- Closes the gap between a collator's side wall and its moving fingers, on top and round both ends.
- Datum: front wheel axis; the rear wheel axis is 1,670 mm behind it, and shifts up to 5 mm either way to tension the belts. Widths are from the machine's middle.
- Side wall: inner face at 114 mm, rim 130 mm from the wheel axes, straight between them.
- Fingers: outer edges at 79 mm; they must pass freely.
- Below, rails for the returning fingers lie at nearly the same radius, from 127 to 1,543 mm behind the front axis.
- A rear leg stands against the wall's inner face, from 1,549.6 to 1,600.4 mm behind the front axis and 89 to 114 mm from the middle; it rises to 20 mm below the height of the axes.
- Under each wheel axis, 98 mm from the middle, a hex key must reach an M6 set screw.
- A hand may press on it with 200 N, spread over 100 mm.
- Dry hall; two per machine, 200 a year.

The strip follows the wall's rim, so the natural blank is flat bar: 31.75 × 3 mm S235, bent round both ends to 130 mm outside radius and welded to the wall. Its inner edge comes to 82 mm from the machine's middle and leaves the fingers 3 mm.

Along the top it runs straight. Underneath it must make way for the return rails and the rear leg, so each end stops 60 mm past its wheel axis, 67 mm short of the rails; the rear end clears the leg by 9.6 mm. That still closes the whole curve where fingers sweep round.

A 12 mm hole under each axis lets the key through to the set screw. It lies within 0.2 mm of the strip's middle, so one part fits both sides of the machine. Where tensioning has shifted the rear shaft by its full 5 mm, turning the shaft about 2° points the screw at the hole again.

Pressed at its free edge, the strip acts as a short shelf: 200 N at about 30 mm on a piece 100 mm long gives 6 N·m, or 40 MPa. Powder coat protects it.

The model, in FreeCAD:

```python
"""Side deck strip. The origin lies on the front wheel's axis, in the middle of the strip's width, 98.1 mm from the machine's middle; x runs to the rear and y up."""

import FreeCAD as App
import Part
from FreeCAD import Vector

WHEEL_SPAN = 1670
COLLATOR_R = 130
DECK_SIDE_W = 31.75
DECK_STRIP_T = 3
DECK_TAIL = 60
Y, Z = Vector(0, 1, 0), Vector(0, 0, 1)

width = DECK_SIDE_W


def line(x0, y0, x1, y1):
    return Part.LineSegment(Vector(x0, y0, -width / 2), Vector(x1, y1, -width / 2)).toShape()


def arc(*points):
    return Part.Arc(*(Vector(x, y, -width / 2) for x, y in points)).toShape()


outer = COLLATOR_R
inner = COLLATOR_R - DECK_STRIP_T
front_end = DECK_TAIL
rear_end = WHEEL_SPAN - DECK_TAIL

profile = Part.Wire([
    line(front_end, -outer, 0, -outer),
    arc((0, -outer), (-outer, 0), (0, outer)),
    line(0, outer, WHEEL_SPAN, outer),
    arc((WHEEL_SPAN, outer), (WHEEL_SPAN + outer, 0), (WHEEL_SPAN, -outer)),
    line(WHEEL_SPAN, -outer, rear_end, -outer),
    line(rear_end, -outer, rear_end, -inner),
    line(rear_end, -inner, WHEEL_SPAN, -inner),
    arc((WHEEL_SPAN, -inner), (WHEEL_SPAN + inner, 0), (WHEEL_SPAN, inner)),
    line(WHEEL_SPAN, inner, 0, inner),
    arc((0, inner), (-inner, 0), (0, -inner)),
    line(0, -inner, front_end, -inner),
    line(front_end, -inner, front_end, -outer),
])
strip = Part.Face(profile).extrude(Z * width)

# Under each shaft a key reaches the wheels' set screws through the deck strip.
for x in (0, WHEEL_SPAN):
    strip = strip.cut(Part.makeCylinder(12 / 2, DECK_STRIP_T + 1.01, Vector(x, -COLLATOR_R - 0.01, 0), Y))

result = strip
Part.show(result)
```
